For transport, a drone's hand controller hangs on the outside of one landing leg. Design what it hangs on.

- Mounting face: the flat outer face of a leg brace, 148 mm long and 10 mm high. It leans 17° from upright, top toward the aircraft. Fastenings already pass through it at mid-height: a clamping lever's M4 stud in the middle and M3 screws at ±68 mm. Use these.
- Controller: 160 mm square, 46 mm thick, 0.9 kg with its phone. On its back are two studs, 44 mm apart and 86 mm above its lower edge, with rubber grommets whose grooves are 8 mm across and take 2 mm sheet.
- It clicks on from above and lifts off by hand, in gloves.
- It should stand within 6° of upright.
- Load: 3 g in any direction on a rough track, about 26 N.
- 60 a year, outdoors.

The grommets ask for 2 mm sheet, and the lean asks for one bend. I laser-cut it from 5052-H32, which bends without cracking at a 2 mm inside radius.

A tab 148 mm wide lies on the brace under its own two screws and lever. Above it the sheet bends 12° outward, which leaves the back 5° from upright. The back then tapers from 148 to 68 mm at the top, 100 mm up.

Two slots open upward for the grommets. They start 13 mm wide, so gloved hands can find them, narrow to 7.2 mm and end in 8 mm seats. The rubber has to squeeze by 0.8 mm to pass the neck: that is the click. Whether it holds 26 N upward has to be tested.

With 26 N pushing outward about 80 mm above the bend, the moment is 2.1 N m. Over 148 x 2 mm that is 21 MPa. There is strength to spare, so a 44 mm hole takes some mass out of the middle.

CAD program (build123d, mm):

```python
"""Controller bracket. A tab on the leg brace, and a back that leans less than the leg.

z runs up the brace's leaning face, from the height of its fastenings; -y points outward, and the tab lies on the brace at y = 2.
"""

from math import radians, tan
from build123d import *

FORE = (1, 0, 0)
LEFT = (0, 1, 0)
BOTH = (-1, 1)
CUT = Mode.SUBTRACT
ON_BASE = (Align.CENTER, Align.CENTER, Align.MIN)
POINT = tan(radians(20))  # slope of a 140 degree drill point
M3_CLEAR = 3.4
M4_CLEAR = 4.5
BRACE_HALF = 74
BRACE_SCREW = 68
BRACE_HOLES = [(-BRACE_SCREW, 3, M3_CLEAR), (0, 4, M4_CLEAR), (BRACE_SCREW, 3, M3_CLEAR)]  # place, thread, clearance
BRACKET_T, BRACKET_BEND, BRACKET_ANGLE, BRACKET_TAB, BRACKET_H, BRACKET_CATCH = 2, 2, 12, (-5, 10), 100, 86
STUD_X = 22
STUD_SEAT = 8
STUD_NECK = 7.2


def aim(at, way):
    return Location(Plane(origin=at, z_dir=way))


def block(xs, ys, zs, mode=Mode.ADD):
    with Locations([(sum(xs) / 2, sum(ys) / 2, sum(zs) / 2)]):
        Box(*(abs(b - a) for a, b in (xs, ys, zs)), mode=mode)


def boss(at, way, d, length, mode=Mode.ADD):
    with Locations(aim(at, way)):
        Cylinder(d / 2, length, align=ON_BASE, mode=mode)


def hole(at, way, d, depth, point=False):
    boss(at, way, d, depth, CUT)
    if point:
        with Locations(aim(at, way) * Pos(0, 0, depth)):
            Cone(d / 2, 0, d / 2 * POINT, align=ON_BASE, mode=CUT)


def holes(places, d):
    with Locations(places):
        Circle(d / 2, mode=CUT)


BRACKET_BACK = Pos(0, -BRACKET_BEND, BRACKET_TAB[1]) * Rot(BRACKET_ANGLE, 0, 0) * Pos(0, BRACKET_BEND, 0)

with BuildPart() as p:
    block((-BRACE_HALF, BRACE_HALF), (0, BRACKET_T), BRACKET_TAB)
    revolve(p.faces().sort_by(Axis.Z)[-1], Axis((0, -BRACKET_BEND, BRACKET_TAB[1]), FORE), BRACKET_ANGLE)
    with BuildSketch(Plane(BRACKET_BACK * Plane.XZ.location)):
        Polygon((-BRACE_HALF, 0), (BRACE_HALF, 0), (BRACE_HALF, 10), (STUD_X + 12, BRACKET_H), (-STUD_X - 12, BRACKET_H), (-BRACE_HALF, 10), align=None)
        with Locations([(s * STUD_X, BRACKET_CATCH) for s in BOTH]):
            Circle(STUD_SEAT / 2, mode=CUT)
            flank = [(STUD_NECK / 2, 0), (STUD_NECK / 2, 3), (STUD_SEAT / 2 + 2.5, BRACKET_H - BRACKET_CATCH)]
            Polygon(*flank, *[(-x, y) for x, y in flank[::-1]], align=None, mode=CUT)
        holes([(0, 42)], 44)
    extrude(amount=-BRACKET_T)
    for x, _, d in BRACE_HOLES:
        hole((x, 0, 0), LEFT, d, BRACKET_T)

result = p.part
```
